Background: a geared motor hangs under a conveyor rail and drives the belt roller through a toothed belt. This piece carries the motor. Origin on the motor shaft, x toward the roller, y up, in mm.

Interfaces:
- Motor on the back face: 90 square, four M6 on a 73.5 square, shaft 20.
- Outboard bearing on the front face: two M8 at (0, ±35.5), screwed in from the front; nothing fits behind.
- A horizontal steel foot, x −52 to 48, has its underside at y 135.5. The piece is joined to it.
- Belt guard pillar on the front face, one M6 screwed from behind at (59.5, 2.2).
- Earth screw M4 at (−30, 66).

Loads: the belt pulls with up to 1.6 kN, 43° above x, in a plane 46 in front of the front face.

Quantity: 30 a year.

Apart from the foot, all the interfaces lie on two parallel faces, so one flat plate does the job: 8 mm S235, laser-cut, then tapped M8 and M4. Steel lets it be welded to the foot above.

Thickness is checked at the top edge, which is 100 mm wide. The upward part of the pull is 1,600 × sin 43° = 1,090 N, acting 50 mm from the plate's middle. That gives 1,090 × 50 / (100 × 8² / 6) = 51 N/mm², with some twist on top, well below S235's yield. Eight millimetres also gives the bearing's M8 screws five good turns, since no nut can go behind the motor.

A 30 mm hole passes the 20 mm shaft freely. The motor and pillar screws get 6.6 mm clearance holes.

The outline follows the motor and widens to x = 72 only beside the pillar, leaving 9 mm from its hole to the edge.

The part in build123d (millimetres):

```python
"""Far motor plate."""

import math
from build123d import *

def spot(axis, point, height):
    """A point across an axis, at a height along it."""
    return {"x": (height, *point), "y": (point[0], height, point[1]), "z": (*point, height)}[axis]


def corners(a, b, centre=(0, 0)):
    return [(centre[0] + i * a / 2, centre[1] + j * b / 2) for i, j in ((-1, -1), (1, -1), (1, 1), (-1, 1))]


def polar(radius, angle, centre=(0, 0)):
    return centre[0] + radius * math.cos(math.radians(angle)), centre[1] + radius * math.sin(math.radians(angle))


def ring(diameter, count, start=0, centre=(0, 0)):
    return [polar(diameter / 2, start + k * 360 / count, centre) for k in range(count)]


X, Y, Z = Vector(1, 0, 0), Vector(0, 1, 0), Vector(0, 0, 1)
AXES = {"x": X, "y": Y, "z": Z}
CENTRE = [(0, 0)]
CLEAR = {3: 3.4, 4: 4.5, 5: 5.5, 6: 6.6, 8: 9, 10: 11, 12: 13.5, 16: 17.5, 20: 22}
SHEET = 2  # steel of the belt guard
GRID = 40
RAIL_DROP = 2
FAR_BELT = dict(name="far", head=-3430, way=-1, side=130, z=700, rail=1780, gap=440, lanes=2, slope=43)
PLATE = 8
BEARING_SPAN = 71
DRIVE_SPAN = 272
GUARD_RADIUS = 48
PILLAR = 14
PILLAR_AT = 45
GEAR_MOTOR_HOLES = corners(73.5, 73.5)
MOTOR_EARTH = (-30, 66)


def rod(diameter, start, end, at=CENTRE, axis="z", mode=Mode.ADD):
    with Locations(*[Plane(spot(axis, p, (start + end) / 2), z_dir=AXES[axis]) for p in at]):
        Cylinder(diameter / 2, abs(end - start), mode=mode)


def bore(diameter, start, end, at=CENTRE, axis="z"):
    rod(diameter, start, end, at, axis, Mode.SUBTRACT)


def raise_up(sketch, start, end, axis="z", mode=Mode.ADD):
    """Extrudes a sketch along an axis."""
    plane = {"x": Plane.YZ.offset(start), "y": Plane.XZ.offset(-start), "z": Plane.XY.offset(start)}[axis]
    extrude(plane * sketch, abs(end - start), dir=AXES[axis] * math.copysign(1, end - start), mode=mode)


def prism(points, start, end, axis="z", radius=0, mode=Mode.ADD):
    with BuildSketch(mode=Mode.PRIVATE) as outline:
        Polygon(*points, align=None)
        if radius:
            fillet(outline.vertices(), radius)
    raise_up(outline.sketch, start, end, axis, mode)


def motor_centre(belt):
    """From the driven roller, toward the tail and down."""
    return polar(DRIVE_SPAN, 180 + belt["slope"])


def pillar_centre(belt):
    inward = GUARD_RADIUS - SHEET - PILLAR / 2
    return polar(inward, belt["slope"] - 90, polar(PILLAR_AT, belt["slope"]))


def motor_plate(belt):
    top = -motor_centre(belt)[1] - RAIL_DROP - GRID - PLATE
    prism([(-52, -52), (48, -52), (72, -20), (72, 20), (48, 60), (48, top), (-52, top)], 0, PLATE, radius=2)
    bore(30, 0, PLATE)
    bore(8, 0, PLATE, ring(BEARING_SPAN, 2, 90))
    bore(CLEAR[6], 0, PLATE, GEAR_MOTOR_HOLES + [pillar_centre(belt)])
    bore(4, 0, PLATE, [MOTOR_EARTH])


with BuildPart() as plate:
    motor_plate(FAR_BELT)

result = plate.part
```
